We need 200,000 a year of the piece that closes a micro servo from below, meeting a 20 × 8.3 mm frame at height 6.9 mm; the frame's tongues, 6.9 mm across at X −0.9 and 7.4, reach down into it to height 6.1. Measured from the flat bottom and the case's middle, it backs up a 6 mm motor at X −6.05 whose rear is at 1.3, clears the motor's wire loop down to −1.4, and supports a 9.3 × 6.8 mm board, underside at 5.1, centred at X 3.25 and already held by soldered tags near X 2.1; a flat lead, 2.1 × 0.7 mm, leaves at the +X end at height 0.9. Two 1 mm screws arrive from above at (9.05, ±3.2) with tips at 2.3, two enter from below at (−9.05, −3.2) and (−2.6, 3.2) with 1.7 mm heads, and there is 5 mm free under the flat bottom in a dry model.

The wire loop decides the outside. Deepening the whole case for it would add plastic everywhere, so only a housing under the motor stands 2.6 mm proud; its inner floor at −2.0 clears the wires by 0.6 mm. It is notched where the two lower screws' heads sit.

The piece is moulded in PA6 with 0.6 mm walls and 0.6° of draft, and its room steps down from the seam so that one core forms it. Rests at 1.1 mm back up the motor's rim with 0.2 mm to spare. The ledges at the lead's end meet the board at 5.1; those by the motor lie at 4.7, because a board already held by its tags would be bent by four hard points. The upper screws cut their own thread in 0.8 mm pilots. A 2.9 mm wide window, open to the bottom, lets the lead out.

CAD program (build123d, mm):

```python
"""Bottom shell."""

import math
from build123d import *

OUTPUT_X = 5.5
MOTOR_X = -6.05
LENGTH, THICK, CORNER_R = 20, 8.3, 0.6
WALL = 0.6
DRAFT = 0.6  # degrees
EDGE_R, SEAM_BREAK = 0.2, 0.08
MAIN_SEAM_Z = 6.9
SHOULDER_Z = 19.3
ROOM_L, ROOM_W = LENGTH - 2 * WALL, THICK - 2 * WALL
ROOM_R, FLOOR_R = 0.2, 0.15
STACK_PLAY = 0.2  # along Z, for what lies between two mouldings
ENTRY, LEAD_IN = 0.3, 0.15  # chamfers on what goes together unseen, and on its thin-walled counterpart
LONG_SCREW_L = 17
SCREW_CLEAR_D = 1.1
SCREW_PILOT_D = 0.8
SCREW_GRIP = 2.7
POST_R = 1.05  # plastic round each screw
UPPER_SCREWS = [(9.05, -3.2), (9.05, 3.2)]
CORNER_SCREW, SIDE_SCREW = (-9.05, -3.2), (-2.6, 3.2)
SCREW_SEAT_Z = 0.6
HOUSING_H, HOUSING_R, HOUSING_CORNER_R, HOUSING_EDGE_R = 2.6, 3.8, 3.1, 0.15
LOBE_X, LOBE_W, HOUSING_NOTCH_R = -1.85, 3.7, 0.3
CORNER_NOTCH_X, SIDE_NOTCH_X = -7.65, -3.85
CORNER_RECESS_X, SIDE_RECESS_X = -7.9, -1.5
WINDOW_W, WINDOW_X, WINDOW_Z = 2.9, 8.5, 1.6
DIMPLE_X, DIMPLE_RADII, DIMPLE_DEEP = -0.3, (1.15, 1), 0.2
DIMPLE_NIB_D, DIMPLE_NIB_H = 0.6, 0.15
DECK_LOW_Z = 13.3
POT_GLUE = 0.05
RIB_L, RIB_T = 1, 0.65
MOTOR_L = 12
MOTOR_REAR_Z = DECK_LOW_Z - MOTOR_L
POT_D = 6.2
BOARD_L = 9.3
BOARD_X, BOARD_Z = 3.25, 5.1
LEDGE_DROP = 0.4  # the potentiometer's tags and the ledges by the lead carry the board; those by the motor stand clear
DOWN = (Align.CENTER, Align.CENTER, Align.MAX)
POT_WAY_R = POT_D / 2 + 2 * POT_GLUE + ENTRY
RIB_XS = [BOARD_X - (BOARD_L - RIB_L) / 2, BOARD_X + (BOARD_L - RIB_L) / 2]


def drafted(plan, start, end, edge=0, mode=Mode.ADD):
    """Extrudes a plan from one level to another, up or down, narrowing by the mould's draft, and rounds the far end's edge."""
    parting = Plane((0, 0, start), z_dir=(0, 0, end - start))
    for face in plan.moved(Pos(0, 0, start)).faces():
        prism = Solid.extrude(face, (0, 0, end - start))
        prism = prism.draft(prism.faces().filter_by(Plane.XY, reverse=True), parting, DRAFT)
        add(prism.fillet(edge, rim(prism, end)) if edge else prism, mode=mode)


def hollow(plan, start, end, corner=0):
    """Cuts a drafted room; corner rounds its floor's edge."""
    drafted(plan, start, end, corner, Mode.SUBTRACT)


def rim(part, z):
    """The outer edges of the part's largest flat face at a level."""
    level = [f for f in part.faces().filter_by(Plane.XY) if abs(f.center().Z - z) < 1e-4]
    return max(level, key=lambda f: f.bounding_box().diagonal).outer_wire().edges()


def between(x0, x1, y0, y1):
    with BuildSketch() as plan:
        with Locations(((x0 + x1) / 2, (y0 + y1) / 2)):
            Rectangle(abs(x1 - x0), abs(y1 - y0))
    return plan.sketch


def disc(x, radius):
    with BuildSketch() as plan:
        with Locations((x, 0)):
            Circle(radius)
    return plan.sketch


def case_plan():
    with BuildSketch() as plan:
        RectangleRounded(LENGTH, THICK, CORNER_R)
    return plan.sketch


def posts_plan(screws):
    """The plastic round these screws, joined fully to the walls next to them."""
    with BuildSketch() as plan:
        for x, y in screws:
            out_x = math.copysign(POST_R, x) if abs(x) + POST_R > ROOM_L / 2 else 0
            with Locations((x + out_x, y + math.copysign(POST_R, y))):
                RectangleRounded(2 * (POST_R + abs(out_x)), 4 * POST_R, WALL)
    return plan.sketch


def ribs_plan():
    """Four ribs on the broad walls, at the board's corners; each runs into a post or toward the motor."""
    with BuildSketch() as plan:
        for x, run in zip(RIB_XS, (-WALL, WALL)):
            with Locations((x + run / 2, -THICK / 2), (x + run / 2, THICK / 2)):
                Rectangle(RIB_L + WALL, 2 * (WALL + RIB_T))
        add(disc(OUTPUT_X, POT_WAY_R), mode=Mode.SUBTRACT)
    return plan.sketch


def room_plan(*solid):
    """The room under the deck, less what stands in it."""
    with BuildSketch() as plan:
        RectangleRounded(ROOM_L, ROOM_W, ROOM_R)
        for kept in (posts_plan([*UPPER_SCREWS, CORNER_SCREW, SIDE_SCREW]), *solid):
            add(kept, mode=Mode.SUBTRACT)
    return plan.sketch


def housing_plan(inset=0):
    """The motor housing under the bottom shell: a round with a square lobe, notched for the two lower screws."""
    left, back, half = -LENGTH / 2 + inset, THICK / 2 - inset, LOBE_W / 2 - inset
    with BuildSketch() as plan:
        add(between(left, SIDE_NOTCH_X - inset, -half, back))
        fillet(plan.vertices().group_by(Axis.X)[0].sort_by(Axis.Y)[-1], HOUSING_CORNER_R - inset)
        add(between(MOTOR_X, LOBE_X - inset, -half, half))
        add(disc(MOTOR_X, HOUSING_R - inset) & between(CORNER_NOTCH_X + inset, LOBE_X, -THICK / 2, 0))
        fillet([v for v in plan.vertices() if v.X > MOTOR_X or v.Y < 0], HOUSING_NOTCH_R)
    return plan.sketch


def recess_plan(grow=0):
    """The seats of the two lower screws' heads."""
    with BuildSketch() as plan:
        add(between(-LENGTH, (CORNER_NOTCH_X if grow else CORNER_RECESS_X) + grow, -THICK, -LOBE_W / 2 + grow))
        add(between(SIDE_NOTCH_X - grow, SIDE_RECESS_X + grow, LOBE_W / 2 - grow, THICK))
    return plan.sketch


def window_plan():
    return between(WINDOW_X, LENGTH, -WINDOW_W / 2, WINDOW_W / 2)


with BuildPart() as shell:
    drafted(housing_plan(), MAIN_SEAM_Z, -HOUSING_H, HOUSING_EDGE_R)
    with BuildPart():
        drafted(case_plan(), MAIN_SEAM_Z, 0, EDGE_R)
        extrude(recess_plan(), amount=SCREW_SEAT_Z, dir=(0, 0, 1), mode=Mode.SUBTRACT)
    chamfer(rim(shell, MAIN_SEAM_Z), SEAM_BREAK)
    # The room steps down to the board's ledges, the motor's rests, the floor and the well for the motor's wires
    hollow(room_plan(), MAIN_SEAM_Z, BOARD_Z)
    hollow(room_plan(ribs_plan() & between(BOARD_X, LENGTH, -THICK, THICK)), MAIN_SEAM_Z, BOARD_Z - LEDGE_DROP)
    hollow(room_plan(ribs_plan()), MAIN_SEAM_Z, MOTOR_REAR_Z - STACK_PLAY)
    hollow(room_plan(ribs_plan(), recess_plan(WALL)), MAIN_SEAM_Z, WALL, FLOOR_R)
    hollow(housing_plan(WALL), MAIN_SEAM_Z, WALL - HOUSING_H, FLOOR_R)
    extrude(window_plan(), amount=WINDOW_Z, dir=(0, 0, 1), mode=Mode.SUBTRACT)
    with BuildSketch(Plane.XY.offset(WALL)):
        with Locations((DIMPLE_X, 0)):
            Ellipse(*(r + 2 * DIMPLE_DEEP for r in DIMPLE_RADII))
    extrude(amount=DIMPLE_DEEP)
    with BuildSketch():
        with Locations((DIMPLE_X, 0)):
            Ellipse(*DIMPLE_RADII)
    extrude(amount=DIMPLE_DEEP, mode=Mode.SUBTRACT)
    with Locations((DIMPLE_X, 0, DIMPLE_DEEP)):
        Cylinder(DIMPLE_NIB_D / 2, DIMPLE_NIB_H, align=DOWN)
    # A lead-in on both broad walls, for the board and the frame's tongues
    with BuildSketch(Plane.YZ.offset(BOARD_X)):
        with Locations((0, MAIN_SEAM_Z)):
            Trapezoid(ROOM_W + 2 * LEAD_IN, 2 * LEAD_IN, 45, rotation=180, align=(Align.CENTER, Align.MIN))
    extrude(amount=BOARD_L / 2, both=True, mode=Mode.SUBTRACT)
    tip_z = SHOULDER_Z - LONG_SCREW_L
    with Locations(Plane.XY.offset(MAIN_SEAM_Z)):
        with Locations(CORNER_SCREW, SIDE_SCREW):
            Hole(SCREW_CLEAR_D / 2, MAIN_SEAM_Z)
        with Locations(*UPPER_SCREWS):
            CounterBoreHole(SCREW_PILOT_D / 2, SCREW_CLEAR_D / 2, MAIN_SEAM_Z - tip_z - SCREW_GRIP, MAIN_SEAM_Z - WALL)

result = shell.part
```
